A bar that squares up layers of bottles moves in and out by 100 mm, driven by an air cylinder. Two rods keep it level; design the rod.

Datum is the rear face of the fixed beam. Behind it sits a sealed linear ball bush for a 20 mm shaft, 80 mm long, starting at the face. The bar's back is 30 mm in front of the face when drawn in, and 130 mm when out. The bar is a 12 mm plate with an 11 mm hole on the rod's axis.

Each rod carries 100 N of the bar's weight, acting 16 mm in front of the bar's back. The rod must stay in the full length of its bush, and must not hurt the seals when it is pushed in. Damp hall, a stroke or two every half minute. 24 a year.

Balls run on this rod, so it has to be hard and ground. I buy 20 mm hardened shaft and only work its ends. Plain shaft would rust in the damp hall, and the rust would wear the seals and the balls' track, so it must be ordered hard-chromed.

The length comes from the outer position: 130 mm to the bar, 80 mm through the bush, and 30 mm to spare behind it make 240 mm.

The front end has an M10 thread, 22 mm deep, for a screw through the bar's 11 mm hole. The bar pulls up flat against the rod's end face, and the clearance in the hole lets two rods find their own spacing. The rear end has a 1 mm chamfer, which leads it through the seals and balls.

With the bar out, 100 N x 146 mm on 785 mm³ is 19 MPa at the mouth of the bush, and the rod sags about 0.1 mm. The tapped hole ends far short of that section.

The model, in OpenSCAD:

```openscad
// Side rod, along z: its front end, which meets the bar, lies on z = 0, and its rear end on z = -240.

$fn = 96;

THREAD_PITCH = 1.5;     // M10
LEAD_CHAMFER = 1;
ROD_D = 20;
ROD_THREAD = [10, 22];  // diameter, depth
SIDE_ROD_L = 240;
eps = 0.01;

// Tapped blind hole, drilled three pitches deeper than the thread.
module blind_tap(d, depth, pitch) {
    core = (d - pitch) / 2;
    deep = depth + 3 * pitch;
    rotate_extrude()
        polygon([
            [0, eps], [d / 2, eps], [d / 2, -depth], [core, -depth],
            [core, -deep], [0, -deep - 0.6 * core]
        ]);
}

// Round rod below z = 0, with a lead-in chamfer at its rear end.
module rod(d, length, lead_in) {
    rotate_extrude()
        polygon([
            [0, -length], [d / 2 - lead_in, -length],
            [d / 2, -length + lead_in], [d / 2, 0], [0, 0]
        ]);
}

difference() {
    rod(ROD_D, SIDE_ROD_L, LEAD_CHAMFER);
    blind_tap(ROD_THREAD[0], ROD_THREAD[1], THREAD_PITCH);
}
```
